- Front half of the left telescoping rail that supports a UPS cabinet in a 19-inch rack.
- Datum: x rearward from the front post's rear face, y outward from the face that guides the cabinet, z up.
- Cabinet: 86.5 to 88 mm high, slides along y = 0, underside at z 1.9; 450 N down, 250 N sideways.
- Post: M6 screws from the front, reaching 14 mm behind it, at y 10.05 and z 7.4, 23.275, 39.15, 51.85, 67.725, 83.6. No loose nuts.
- Rear half: a channel clamped to the outer face, sliding 175 mm; top at z 85.7, flanges out to y 12. It must be kept from tilting.
- Three M6 clinch studs at x 297, 348, 399, z 45.5, flush on the cabinet side.
- A separate short ledge butts on the rear end at x 415.
- Identical rails stack every 88.9 mm.
- Indoors, black; 4,000 a year.

One bent sheet can guide, carry and fasten, so this is 1.9 mm DC01, turret punched, bent on a brake and powder coated. Large dies wouldn't pay at 4,000 a year.

The ledge reaches 28 mm under the cabinet. With 450 N at its tip, the root sees 6 × 450 × 28/(385 × 1.9²) = 54 MPa, against a yield near 190 MPa. The 12 mm top lip covers the channel's flange with a 0.4 mm gap, enough for two coats of powder, and stiffens the web.

Ledge and lip stop 30 mm short of the post. A screw in the top hole reaches up to z 86.6 and would otherwise hit the lip, whose underside is at 86.1. Notches 3 mm wide free the bends there.

The ear's six holes are extruded into collars 1.4 mm high, which gives 3.3 mm of M6 thread without a nut. The ear is 88 mm high, which leaves 0.9 mm between stacked ears, and stands 0.9 mm higher than the web.

Loaded rails can't stack that closely, though. An 88 mm cabinet tops out at z 89.9, and the ledge of the next rail up starts at 88.9, so they clash by 1 mm. A ledge under 0.9 mm thick would clear it, but would see over 54 × (1.9/0.9)² = 241 MPa and yield. In stronger steel it would still sag over 450 × 28³/(3 × 210,000 × 385 × 0.9³/12) = 0.67 mm at the tip, onto a lighter cabinet below.

No ledge within the brief cures this, so the lead engineer must choose. Either loaded rails sit 3U, 133.35 mm, apart, which leaves this part as it is, or only cabinets up to 86 mm high are stacked every 88.9 mm, as the short ledge hangs 0.5 mm lower than this one. Until that is settled, loaded rails must sit 3U apart.

The part in FreeCAD (millimetres):

```python
"""Front section left.

Here x runs forward, from the rear end at 0 to the ear's front face at 415 (the brief's x 0), and outward is -y.
"""

import math

import FreeCAD as App
import Part
from FreeCAD import Vector

T = 1.9  # 14 gauge
BEND_R = 1.3  # inside, as the brake's one die gives it
BEND_OUT = BEND_R + T
CORNER_R = 1
RELIEF_W, RELIEF_DEPTH = 3, 5  # the notches at the ledge's and the lip's front end are equally deep
HEIGHT = 88
MID = 45.5  # middle of the 2U, and of a chassis 86.5 to 88 high on the ledge, so that its ear holes meet the collars
LEDGE_W = 28  # inward from the guiding face
LIP_W = 12  # outward, lip and channel flanges alike
RACK_U, RACK_PITCH, RACK_COLUMNS = 44.45, 15.875, 465.1
CLEAR_WIDTH = 445  # between the webs in the rack, for a chassis of 440
HOLE_OUT = (RACK_COLUMNS - CLEAR_WIDTH) / 2
SCREW_Z = [MID - RACK_U / 2, MID + RACK_U / 2]
HOLE_Z = [z + k * RACK_PITCH for z in SCREW_Z for k in (-1, 0, 1)]
EAR_W = 18
EAR_UP = 0.9  # the ears stand so much higher than the web: they keep to their 2U, and rails stack
THREAD = 6
COLLAR_D, COLLAR_H = THREAD + T, 1.4  # extruded, with a cold-formed thread; low enough to clear the ear's punch
FRONT_L = 415
NOSE_L = 30  # plain web that clears the front post
FIRST_STUD, STUD_PITCH = 16, 51
STUD_X = [FIRST_STUD + k * STUD_PITCH for k in range(3)]


def profile(corners):
    """Face with right-angled corners, each a point and its bend radius; the last corner is sharp."""
    points = [point for point, radius in corners]
    edges = []
    here = points[-1]
    for before, (corner, radius), after in zip(points[-1:] + points[:-1], corners, points[1:] + points[:1]):
        back = (before - corner).normalize() * radius
        ahead = (after - corner).normalize() * radius
        edges.append(Part.LineSegment(here, corner + back).toShape())
        if radius:
            middle = corner + (back + ahead) * (1 - math.sqrt(0.5))
            edges.append(Part.Arc(corner + back, middle, corner + ahead).toShape())
        here = corner + ahead
    return Part.Face(Part.Wire(edges))


def reliefs(x, top):
    """Round-ended notches at x in a web's lower and upper edge."""
    r = RELIEF_W / 2
    notches = []
    for z, inward in ((0, 1), (top, -1)):
        outer_z = z - inward * RELIEF_DEPTH
        tip_z = z + inward * RELIEF_DEPTH
        a = Vector(x - r, 0, outer_z)
        b = Vector(x - r, 0, tip_z - inward * r)
        c = Vector(x + r, 0, tip_z - inward * r)
        d = Vector(x + r, 0, outer_z)
        wire = Part.Wire([
            Part.LineSegment(a, b).toShape(),
            Part.Arc(b, Vector(x, 0, tip_z), c).toShape(),
            Part.LineSegment(c, d).toShape(),
            Part.LineSegment(d, a).toShape(),
        ])
        notches.append(Part.Face(wire).extrude(Vector(0, -T, 0)))
    return notches


ledge_l = FRONT_L - NOSE_L

# ledge, web and lip, then nose and ear
section = profile([
    (Vector(0, LEDGE_W, 0), 0),
    (Vector(0, -T, 0), BEND_OUT),
    (Vector(0, -T, HEIGHT - T), BEND_R),
    (Vector(0, -LIP_W, HEIGHT - T), 0),
    (Vector(0, -LIP_W, HEIGHT), 0),
    (Vector(0, 0, HEIGHT), BEND_OUT),
    (Vector(0, 0, T), BEND_R),
    (Vector(0, LEDGE_W, T), 0),
]).extrude(Vector(ledge_l, 0, 0))
# only the ends of the ledge's and the lip's free edges are as long as the sheet is thick
section = section.makeFillet(CORNER_R, [e for e in section.Edges if abs(e.Length - T) < 1e-4])

nose = profile([
    (Vector(ledge_l, -T, EAR_UP), 0),
    (Vector(FRONT_L - T, -T, EAR_UP), BEND_R),
    (Vector(FRONT_L - T, -EAR_W, EAR_UP), 0),
    (Vector(FRONT_L, -EAR_W, EAR_UP), 0),
    (Vector(FRONT_L, 0, EAR_UP), BEND_OUT),
    (Vector(ledge_l, 0, EAR_UP), 0),
]).extrude(Vector(0, 0, HEIGHT))
ear_corners = [e for e in nose.Edges if abs(e.Length - T) < 1e-4 and e.CenterOfMass.y < -T]
nose = nose.makeFillet(CORNER_R, ear_corners)

front = section.fuse(nose).removeSplitter()
front = front.cut(reliefs(ledge_l + RELIEF_W / 2, HEIGHT))

# threaded collars behind the ear
ear_holes = [Vector(FRONT_L - T - COLLAR_H, -HOLE_OUT, z) for z in HOLE_Z]
front = front.fuse([Part.makeCylinder(COLLAR_D / 2, COLLAR_H, p, Vector(1, 0, 0)) for p in ear_holes])
front = front.cut([Part.makeCylinder(THREAD / 2, T + COLLAR_H, p, Vector(1, 0, 0)) for p in ear_holes])

# stud holes in the web
studs = [Part.makeCylinder(THREAD / 2, T, Vector(x, 0, MID), Vector(0, -1, 0)) for x in STUD_X]
front = front.cut(studs)

result = front.removeSplitter()
Part.show(result)
```
